Glass varies, so each spectrograph comes into focus at a slightly different height. This part sits under the detector's circuit board and sets that height: anything from 0.5 to 1.5 mm, 1 mm in the middle of the range.

Datum: the board's centre. The board is 34 x 22 mm and is held by two M2 screws at x ±14. On its underside is the sensor, 11.3 x 7.03 mm and 1 mm high, with a filter glass of 13 x 9 mm glued to it. Both must pass through. During alignment the board is shifted by up to 0.6 mm and turned by up to 2.5°, while this part stays still. It rests on a flat metal floor with an 18 mm hole at the centre, which lets the light in and takes the filter glass.

Load: the two screws only. Stray light must be kept low. Yearly need: 60 in use.

Thickness is the whole function, and it changes from one instrument to the next. A flat piece cut from sheet lets the fitter pick the gauge at calibration, with the same outline each time. The middle size is 1 mm 6061-T6, laser-cut, deburred and anodised black against stray light.

Sheet alone doesn't give every height. Stock gauges of 0.5, 0.8, 1, 1.2 and 1.5 mm can miss the wanted one by 0.15 mm. The light meets the sensor at about f/2.9, so that blurs a point to 0.15 / 2.9 = 0.05 mm, wider than the slit's 0.034 mm image. Polyester foils of 0.05 and 0.1 mm are therefore cut to the same outline before calibration. One of 0.05 and up to two of 0.1 mm, laid between this part and the board, bring the steps down to 0.05 mm, and the black metal hides them from the light. The height is then at most 0.025 mm off, which blurs a point to only 0.025 / 2.9 = 0.009 mm. The program draws the three foils with the metal's own outline; its result is the metal alone, since the middle height takes no foil.

The outline copies the board, 34 x 22 mm with 2 mm corners, so it supports the board to its edges. The 17 x 13 mm window leaves 2 mm on every side of the filter glass. That covers the 0.6 mm of shift and the turn.

The two screw holes are 2.4 mm, close round the M2 screws, so the shim keeps its place while the board moves. Between each hole and the window 4.3 mm of metal remains, which carries the screw's clamping force straight down.

CAD program (FreeCAD, mm):

```python
"""Focus shim."""

import FreeCAD as App
import Part
from FreeCAD import Vector

CLEAR = {2: 2.4, 2.5: 2.9, 3: 3.4, 4: 4.5}

SHIM_T = 1
FOILS = [0.05, 0.1, 0.1]  # polyester, laid on the metal to fill the steps between stock gauges
DETECTOR_SCREWS = [(-14, 0), (14, 0)]
DETECTOR = (34, 22)


def disc(d, z0, z1, at=(0, 0)):
    x, y = at
    return Part.makeCylinder(d / 2, z1 - z0, Vector(x, y, z0))


def slab(w, l, z0, z1, r):
    box = Part.makeBox(w, l, z1 - z0, Vector(-w / 2, -l / 2, z0))
    corners = [e for e in box.Edges if abs(e.Curve.Direction.z) > 0.99]
    return box.makeFillet(r, corners)


def cut_sheet(t):
    """The one outline, in metal or foil of that thickness."""
    shim = slab(*DETECTOR, 0, t, 2)
    window = slab(17, 13, 0, t, 1)
    holes = [disc(CLEAR[2], 0, t, at) for at in DETECTOR_SCREWS]
    return shim.cut([window] + holes)


foils = [cut_sheet(t) for t in FOILS]  # for cutting; the middle height takes none
result = cut_sheet(SHIM_T)
Part.show(result)
```
